The upright drive motor of a tracked mower reaches up through the floor of the electrics box, at its right end. A fan in the end panel blows outside air over it, and the air leaves through the floor opening round the motor. This part keeps that dirty air away from the electrics.

Datum: the motor's axis and the floor's upper face.
- Box walls: 71.5 mm ahead, 132.5 mm behind. End panel: 82.5 mm outboard. The floor meets front and rear walls in 2 mm inside bends.
- Floor opening: to 55 mm inboard. Control board: from 75 mm inboard.
- Fan: up to 116.5 mm high.
- Motor's brake cap: 100 mm in diameter, from 115.5 to 153.5 mm high. A rubber collar will seal round it.
- Fan lead: through a grommet for a 6 mm hole, 92 mm behind and 63 mm outboard.
- 150 a year.

Floor, end panel and the two box walls already close four sides of the space. Only an inboard wall and a roof are missing, and one sheet with a single fold gives both. It is laser-cut from 1.5 mm DC01, which folds cleanly and welds to the box's thin sheet.

The wall stands 57.5 to 59 mm inboard of the motor, between the floor opening and the control board. The roof's upper face is 123 mm above the floor. It clears the fan by 5 mm and meets the brake cap on its plain round side, where a collar can grip.

The hole for the cap is 106 mm, which leaves 3 mm all round for the motor's position to vary; the collar covers the gap. The wall's two lower corners are cut off by 2 mm, or they would ride on the floor's bends and hold the wall up. A 6 mm hole takes the grommet.

CAD program (FreeCAD, mm):

```python
"""Right hood, drawn in its place on the mower: x is ahead, y is left, z is up.
The motor's axis stands at x = -613, y = -535; the floor's upper face is at z = 381.5."""

import math
import FreeCAD as App
import Part
from FreeCAD import Vector

REAR_X = -540
SPROCKET_X = -688
GEAR_Y = 535
GEAR_CENTRES = 75
BRAKE_D = 100
MOTOR_X = SPROCKET_X + GEAR_CENTRES
SHEET_T = 1.5
SHEET_R = 2
BOX_REAR = -747
BOX_HALF = 619
BOX_FLOOR = 380
FLOOR_Z = BOX_FLOOR + SHEET_T
HOOD_Y, HOOD_Z, FAN_LEAD_AT = 476, 503, (-705, 598)  # a hood parts each track motor from the electrics; its fan blows over it and out through the floor
FAN_GROMMET = (6, 4, SHEET_T)  # hole, bore, panel


def hood_section(side, x):
    """Section of the folded sheet, square to x: a wall up from the floor and a top out to the box's side."""
    top = HOOD_Z + SHEET_T
    edge = BOX_HALF - SHEET_T
    outer = SHEET_R + SHEET_T
    bend_y, bend_z = HOOD_Y + outer, top - outer

    def at(y, z):
        return Vector(x, side * y, z)

    def bend(radius):
        reach = radius * math.sqrt(0.5)
        return Part.Arc(at(bend_y - radius, bend_z), at(bend_y - reach, bend_z + reach), at(bend_y, bend_z + radius)).toShape()

    edges = [
        Part.makeLine(at(HOOD_Y, FLOOR_Z), at(HOOD_Y, bend_z)),
        bend(outer),
        Part.makeLine(at(bend_y, top), at(edge, top)),
        Part.makeLine(at(edge, top), at(edge, HOOD_Z)),
        Part.makeLine(at(edge, HOOD_Z), at(bend_y, HOOD_Z)),
        bend(SHEET_R),
        Part.makeLine(at(HOOD_Y + SHEET_T, bend_z), at(HOOD_Y + SHEET_T, FLOOR_Z)),
        Part.makeLine(at(HOOD_Y + SHEET_T, FLOOR_Z), at(HOOD_Y, FLOOR_Z)),
    ]
    return Part.Face(Part.Wire(edges))


side = -1

rear, front, relief = BOX_REAR + SHEET_T, REAR_X - SHEET_T, SHEET_R
piece = hood_section(side, rear).extrude(Vector(front - rear, 0, 0))

cuts = []
for x, way in ((rear, 1), (front, -1)):
    corner = Part.makePolygon([
        Vector(x, -BOX_HALF, FLOOR_Z),
        Vector(x + way * relief, -BOX_HALF, FLOOR_Z),
        Vector(x, -BOX_HALF, FLOOR_Z + relief),
        Vector(x, -BOX_HALF, FLOOR_Z),
    ])
    cuts.append(Part.Face(corner).extrude(Vector(0, 2 * BOX_HALF, 0)))
cuts.append(Part.makeCylinder((BRAKE_D + 6) / 2, 4, Vector(MOTOR_X, side * GEAR_Y, HOOD_Z - 1)))
cuts.append(Part.makeCylinder(FAN_GROMMET[0] / 2, 4, Vector(FAN_LEAD_AT[0], side * FAN_LEAD_AT[1], HOOD_Z - 1)))

for tool in cuts:
    piece = piece.cut(tool)

result = piece.removeSplitter()
Part.show(result)
```
